Design a robot's forearm, 400 a year. It turns ±155° on a hollow spindle and carries the wrist. Datum: its rear face on the spindle's axis.

- Spindle: 80 mm diameter, enters 2 mm, eight M5 screws on 61 mm.
- Wrist case: face 240 mm ahead; M5 screws at 149/0, 149/±56 and 84/±56 mm (aside/up); 5 mm dowels at 100/±53.
- Two motors, 60 mm square, up to 120 mm long, 50 mm spigots: faces 203 mm ahead, axes 134 mm aside and 38 mm above and below.
- Their spur gears drive shafts 110 mm aside, 20 mm above and below, in grease.
- A still 28 mm tube on the axis ends 121 mm ahead, in a 40 × 7 mm seal.
- A cover closes the motors in, 2 mm off its seat for a gasket. Its rim is 72 mm aside at the rear and slants to 145 mm between 33 and 187 mm ahead; M3 screws 24 mm ahead at ±70 and 195 mm ahead at ±76.5 mm.

Motor wires arrive through the spindle, round that tube. The load is 10 kg, 588 mm ahead. A stop block 57 to 77 mm off axis, straight below it at mid-travel and reaching 13 mm ahead, strikes with 11 kN. Weight matters; dust must stay out.

The shape is a tube on the axis with an open motor bay beside it, joined inside by a window for the wires. One sand core forms tube, window and bay, so I cast it in A356 and mill the seats. It is then tumbled and painted.

The tube is 92 mm outside and 79 inside. The load's 58 N m bends it at under 2 MPa, so room for wires sets its size. End walls of 16 and 14 mm hold the spindle's threads and the tube's seal. The window is 71 × 50 mm.

The bay has 10 mm sides. Its front wall is 13 mm thick at the motors and takes both their spigots from behind. Ahead of it a pocket 24 mm deep holds the spur gears and their grease.

The stressed corner is where the tube's web meets the bay's floor, so it gets a 16 mm radius. The stop lug is a 14° wedge, 17 mm long, backed by a 10 mm cross rib. It widens outward from 14 to 19 mm, which would lock the pattern in the sand, so it is cast 23 mm wide at the tip, with draft toward the root, and its flanks are milled from the rear, 2 mm a side at the tip. The blow on it remains to be tested.

The model, in FreeCAD:

```python
"""Forearm. x runs ahead along the spindle's axis and z up; the rear face is at x = 169, and the motor bay lies toward -y.
J4 is the joint at the rear; J5 and J6 are the wrist's, driven by the upper and the lower motor."""

import math
import FreeCAD as App
import Part
from FreeCAD import Vector

X, Y, Z = Vector(1, 0, 0), Vector(0, 1, 0), Vector(0, 0, 1)
DRAFT = 1.1
LEAD_IN, SMALL_LEAD_IN = 0.5, 0.3
FOAM_GAP = 2
MARK = 5
PLUG, PLUG_PITCH, PLUG_L = 8, 1, 8  # DIN 906 M8 x 1
COLLAR_PLUG = 10
PITCH = {3: 0.5, 4: 0.7, 5: 0.8}
TAP_DRILL = {3: 2.5, 4: 3.3, 5: 4.2}
MOTOR_SPIGOT, MOTOR_CIRCLE = 50, 70
RECESS_W = 2
RECESS_DEPTH = 1.2
HUB_D, HUB_CIRCLE = 80, 61  # the spindle's diameter and its screws' circle
J4_LUG_ANGLE = 14
J4_STOP_LOW, J4_STOP_HIGH = 57, 77
NOSE_X = 168
LINER_SEAL = (28, 40, 7)
LINER_GUIDE_W = 5
HYPOID_OFFSET = 20
SPINDLE_END, SPINDLE_BORE = 171, 52
TUBE_R, TUBE_END, TUBE_WALL = 46, 289, 6
COLLAR_R, COLLAR_W = 53, 9
TUBE_FRONT_WALL, TUBE_REAR_WALL, J4_LUG_L = 14, 16, 17
J4_BRACE_T, J4_BRACE_FOOT = 10, (28, 33)  # a cross rib at the stop lug's front end; y and z of its foot in the tube's wall
BAY_HALF, BAY_WALL, BAY_FLOOR = 81, 10, -64
BAY_FILLET = 16  # where the front and sides of the tube's web meet the bay's floor
BAY_RIM = [(188, -72), (202, -72), (356, -145), (374, -145)]  # x, y of the cover's rim
MOTOR_WALL, MOTOR_WALL_END, MOTOR_WALL_Y = 372, 383, -170
CASE_JOINT, CASE_OUTER, CASE_INNER, CASE_HALF = 409, -155, -78, 61
CASE_SCREWS = [(-149, -56), (-149, 0), (-149, 56), (-84, -56), (-84, 56)]  # y, z
CASE_DOWELS, CASE_DOWEL, CASE_DOWEL_DEPTH = [(-100, -53), (-100, 53)], 5, 10
GREASE_PLUG_AT = (397, -29)
PINION_Y, WRIST_MOTOR_Y, WRIST_MOTOR_Z = -110, -134, 38
WRIST_MOTOR_PADS, SPUR_ROOMS = (62, 12), (44, 30)  # diameters: ring and boss; round wheel and pinion
SPUR_FLOOR = 385
TIE_FOOT, TIE_W, TIE_T, TIE_HOLES = 51, 12, 3, (32, 44)


def bolt_circle(centre, diameter, count, start=0):
    """Spots on a circle about an axis along x."""
    angles = [math.radians(start + 360 * k / count) for k in range(count)]
    return [centre + Vector(0, math.cos(a), math.sin(a)) * (diameter / 2) for a in angles]


def revolved(points, at, out):
    """A solid of revolution through (radius, height), which stands at a point along out."""
    corners = [Vector(r, 0, z) for r, z in points]
    solid = Part.Face(Part.makePolygon([*corners, corners[0]])).revolve(Vector(0, 0, 0), Z, 360)
    return solid.transformed(App.Placement(at, App.Rotation(Z, out)).toMatrix())


def prism(corners, way):
    return Part.Face(Part.makePolygon([*corners, corners[0]])).extrude(way)


def drilled(spots, out, d, depth, thread=0, thread_depth=0, tip=140):
    """Blind holes, with a thread at the mouth if there is one."""
    r = d / 2
    top = [(thread / 2, 1), (thread / 2, -thread_depth), (r, -thread_depth)] if thread else [(r, 1)]
    point = r / math.tan(math.radians(tip / 2))
    return [revolved([(0, 1), *top, (r, -depth), (0, -depth - point)], spot, out) for spot in spots]


def tapped(spots, out, size, depth):
    return drilled(spots, out, TAP_DRILL[size], depth + round(3 * PITCH[size], 1), size, depth)


def tapped_through(spots, out, size, depth):
    return [Part.makeCylinder(size / 2, depth + 1, spot + out, out * -1) for spot in spots]


def seat(at, out, steps, recess=0):
    """A stepped bore through (diameter, depth)."""
    r = steps[0][0] / 2
    points, z = [(0, 0.5), (r + LEAD_IN + 0.5, 0.5)], -LEAD_IN
    if recess:
        points, z = [(0, 0.5), (r + RECESS_W, 0.5), (r + RECESS_W, -recess), (r + SMALL_LEAD_IN, -recess)], -recess - SMALL_LEAD_IN
    for d, depth in steps:
        points += [(d / 2, z), (d / 2, -depth)]
        z = -depth
    return revolved([*points, (0, z)], at, out)


def block(xs, ys, zs, radius=0, along=None):
    """A box; with a radius, its edges parallel to along are rounded."""
    box = Part.makeBox(*(abs(b - a) for a, b in (xs, ys, zs)), Vector(min(xs), min(ys), min(zs)))
    if radius:
        box = box.makeFillet(radius, [e for e in box.Edges if abs((e.Vertexes[1].Point - e.Vertexes[0].Point).dot(along)) > 0.001])
    return box


def drafted(xs, ys, half):
    """A block from -half to half in z that narrows both ways from z = 0."""
    sections = []
    for z in (-half, 0, half):
        inset = abs(z) * math.tan(math.radians(DRAFT))
        x0, x1, y0, y1 = min(xs) + inset, max(xs) - inset, min(ys) + inset, max(ys) - inset
        sections.append(Part.makePolygon([Vector(x0, y0, z), Vector(x1, y0, z), Vector(x1, y1, z), Vector(x0, y1, z), Vector(x0, y0, z)]))
    return Part.makeLoft(sections, True, True)


def rounded_rectangle(long, wide, radius, z):
    x, y = long / 2 - radius, wide / 2 - radius
    centres = [Vector(x, y, z), Vector(-x, y, z), Vector(-x, -y, z), Vector(x, -y, z)]
    arcs = [Part.makeCircle(radius, c, Z, 90 * k, 90 * k + 90) for k, c in enumerate(centres)]
    starts = [c + way * radius for c, way in zip(centres, (X, Y, X * -1, Y * -1))]
    ends = [c + way * radius for c, way in zip(centres, (Y, X * -1, Y * -1, X))]
    lines = [Part.makeLine(a, b) for a, b in zip(ends, starts[1:] + starts[:1])]
    return Part.Wire([edge for pair in zip(arcs, lines) for edge in pair])


def pad(placement, long, wide, height, radius=3, draft=8):
    """A raised, round-cornered pad."""
    shrink = 2 * height * math.tan(math.radians(draft))
    foot = rounded_rectangle(long + shrink, wide + shrink, radius + shrink / 2, -height)
    top = rounded_rectangle(long, wide, radius, 0)
    return Part.makeLoft([foot, top], True, True).transformed(placement.toMatrix())


def slot(a, b, wide, length):
    """A slot between two centres, extruded along x."""
    along = (b - a).normalize() * (wide / 2)
    side = X.cross(along)
    edges = [
        Part.LineSegment(a + side, b + side),
        Part.Arc(b + side, b + along, b - side),
        Part.LineSegment(b - side, a - side),
        Part.Arc(a - side, a - along, a + side),
    ]
    return Part.Face(Part.Wire([e.toShape() for e in edges])).extrude(X * length)


def beside(points, gap):
    """A line of straight legs, moved to its left."""
    points = [Vector(x, y, 0) for x, y in points]
    lefts = [Z.cross(b - a).normalize() for a, b in zip(points, points[1:])]
    moved = [p + (a + b) * (gap / (1 + a.dot(b))) for p, a, b in zip(points, [lefts[0], *lefts], [*lefts, lefts[-1]])]
    return [(p.x, p.y) for p in moved]


WRIST_MOTORS = [Vector(MOTOR_WALL, WRIST_MOTOR_Y, s * WRIST_MOTOR_Z) for s in (1, -1)]  # J5, J6
WRIST_MOTOR_SCREWS = [p for at in WRIST_MOTORS for p in bolt_circle(at, MOTOR_CIRCLE, 4, 45)]
FOREARM_TIE = App.Placement(Vector(234, BAY_RIM[0][1] - 3, TIE_T / 2), App.Rotation(X, 90) * App.Rotation(Z, -90))  # its bracket stands over the cable window
BAY_SEAT = beside(BAY_RIM, FOAM_GAP)  # milled
PLUG_SEAT, PLUG_SEAT_D = Vector(GREASE_PLUG_AT[0], CASE_OUTER + 1, GREASE_PLUG_AT[1]), 15
BAY_COVER_SCREWS = [
    Vector(x, y, s * z)
    for x, y, z in ((BAY_RIM[0][0] + 5, BAY_SEAT[0][1], 70), (BAY_RIM[2][0] + 8, BAY_SEAT[2][1], BAY_HALF - 4.5))
    for s in (-1, 1)
]


def spur_pocket():
    """The room for the wrist's four spur gears."""
    depth = CASE_JOINT - SPUR_FLOOR
    wheels = slot(Vector(SPUR_FLOOR, PINION_Y, -HYPOID_OFFSET), Vector(SPUR_FLOOR, PINION_Y, HYPOID_OFFSET), SPUR_ROOMS[0], depth)
    pinions = [Part.makeCylinder(SPUR_ROOMS[1] / 2, depth, Vector(SPUR_FLOOR, at.y, at.z), X) for at in WRIST_MOTORS]
    return wheels.multiFuse(pinions).removeSplitter()


def wrist_motor_pads():
    """A ring and four bosses under each wrist motor."""
    return [Part.makeCylinder(d / 2, 3, spot, X) for spots, d in zip((WRIST_MOTORS, WRIST_MOTOR_SCREWS), WRIST_MOTOR_PADS) for spot in spots]


def forearm_skin():
    # motor bay, with the motors' wall at its front
    skin = drafted((BAY_RIM[0][0] - 1.5, MOTOR_WALL_END + 1.5), (MOTOR_WALL_Y, BAY_FLOOR + 1.5), BAY_HALF)
    below = [(170, BAY_SEAT[0][1]), *BAY_SEAT[1:3], (MOTOR_WALL, BAY_SEAT[3][1]), (MOTOR_WALL, -200), (170, -200)]
    skin = skin.cut(prism([Vector(x, y, -100) for x, y in below], Z * 200))

    # spur gear case
    case = drafted((MOTOR_WALL + 2, CASE_JOINT + 5), (CASE_OUTER, CASE_INNER), CASE_HALF)
    case = case.cut(block((CASE_JOINT, CASE_JOINT + 10), (-200, 0), (-100, 100)))
    skin = skin.fuse(case).removeSplitter()

    # web from the tube to the bay
    web = drafted((BAY_RIM[0][0], TUBE_END - 4), (BAY_FLOOR - 2, 0), TUBE_R - 3)
    skin = skin.fuse(web).removeSplitter()
    corners = []
    for e in skin.Edges:
        c = e.CenterOfMass
        if BAY_RIM[1][0] < c.x < TUBE_END and BAY_FLOOR < c.y < BAY_FLOOR + 2 and abs(c.z) < TUBE_R:
            corners.append(e)
    skin = skin.makeFillet(BAY_FILLET, corners)

    tube = revolved([
        (0, NOSE_X + 1), (COLLAR_R, NOSE_X + 1), (COLLAR_R, NOSE_X + 1 + COLLAR_W), (TUBE_R, NOSE_X + 15),
        (TUBE_R, TUBE_END - 2), (TUBE_R - TUBE_WALL, TUBE_END), (0, TUBE_END),
    ], Vector(0, 0, 0), X)
    skin = skin.fuse(tube).removeSplitter()

    # the lug that meets the stop block
    flare, neck = math.tan(math.radians(J4_LUG_ANGLE / 2)), J4_STOP_LOW - 1
    half = [(neck * flare + 7, TUBE_R - 4), (neck * flare, neck), (J4_STOP_HIGH * flare, J4_STOP_HIGH)]
    outline = [*half, *[(-y, z) for y, z in half[::-1]]]
    lug = prism([Vector(NOSE_X + 1, y, z) for y, z in outline], X * J4_LUG_L)
    skin = skin.fuse(lug).removeSplitter()

    # its brace, which passes ahead of the stop block
    half = [J4_BRACE_FOOT, half[-1]]
    outline = [*half, *[(-y, z) for y, z in half[::-1]]]
    brace = prism([Vector(NOSE_X + 1 + J4_LUG_L, y, z) for y, z in outline], X * J4_BRACE_T)
    return skin.fuse(brace).removeSplitter()


def forearm_room():
    """The tube's bore, the motor bay and the window between them"""
    inner = BAY_HALF - BAY_WALL
    room = block((BAY_RIM[1][0], BAY_RIM[3][0]), (BAY_RIM[0][1] - 140, BAY_RIM[0][1]), (-inner, inner), 5, X)
    room = room.cut(block((MOTOR_WALL, MOTOR_WALL_END), (BAY_SEAT[3][1], MOTOR_WALL_Y - 50), (-BAY_HALF, BAY_HALF)))  # the land for the wall's gasket
    room = room.cut(wrist_motor_pads())
    room = room.cut(pad(FOREARM_TIE * App.Placement(Vector(TIE_FOOT / 2, 0, 0), App.Rotation()), TIE_FOOT + 2, TIE_W + 4, 4))
    rear = SPINDLE_END + TUBE_REAR_WALL
    bore = Part.makeCylinder(TUBE_R - TUBE_WALL - 0.5, TUBE_END - TUBE_FRONT_WALL - rear, X * rear, X)
    window = block((BAY_RIM[1][0] + 2, TUBE_END - TUBE_FRONT_WALL), (-90, 0), (-25, 25), 8, Y)
    return room.fuse(bore).fuse(window).removeSplitter()


FOREARM_SEATS = [
    # spindle pilot
    seat(X * (NOSE_X + 1), X * -1, [(HUB_D, SPINDLE_END - NOSE_X - 1), (SPINDLE_BORE, 20)]),
    # wrist motor pilots
    *(seat(at, X * -1, [(MOTOR_SPIGOT, 3.5), (28, SPUR_FLOOR - MOTOR_WALL + 1)], RECESS_DEPTH) for at in WRIST_MOTORS),
    # liner's seal
    seat(X * TUBE_END, X, [(LINER_SEAL[1], LINER_SEAL[2] + LINER_GUIDE_W), (LINER_SEAL[0] + 4, TUBE_FRONT_WALL + 1)]),
]
FOREARM_HOLES = [
    # spindle
    *tapped_through(bolt_circle(X * SPINDLE_END, HUB_CIRCLE, 8, 22.5), X * -1, 5, 16),
    # wrist motors
    *drilled(WRIST_MOTOR_SCREWS, X * -1, TAP_DRILL[5], 9.5, 5, 8.2),
    # wrist case
    *tapped([Vector(CASE_JOINT, y, z) for y, z in CASE_SCREWS], X, 5, 15),
    # forearm cover
    *tapped(BAY_COVER_SCREWS, Y * -1, 3, 10),
    # tie bracket
    *tapped([FOREARM_TIE.multVec(Vector(x, 0, 0)) for x in TIE_HOLES], Y * -1, 4, 6.2),
    # spur gears' grease port
    *tapped_through([Vector(GREASE_PLUG_AT[0], PINION_Y - 4, CASE_HALF)], Z, PLUG, 21),
    # case dowels
    *drilled([Vector(CASE_JOINT, y, z) for y, z in CASE_DOWELS], X, CASE_DOWEL, CASE_DOWEL_DEPTH),
    # J5 grease port
    *drilled([PLUG_SEAT], Y * -1, COLLAR_PLUG - PLUG_PITCH, 14, COLLAR_PLUG, PLUG_L + 3, tip=118),
]
MARK_AT = Vector(NOSE_X + 1, COLLAR_R - 0.5, 0)
FOREARM_MARK = slot(MARK_AT, MARK_AT + Y * MARK, MARK, MARK)

forearm = forearm_skin().cut(forearm_room())
forearm = forearm.cut(spur_pocket())
forearm = forearm.cut(Part.makeCylinder(PLUG_SEAT_D / 2, 5, PLUG_SEAT, Y * -1))
forearm = forearm.cut(FOREARM_SEATS)
forearm = forearm.cut(FOREARM_HOLES)
forearm = forearm.cut(FOREARM_MARK)

result = forearm.removeSplitter()
Part.show(result)
```
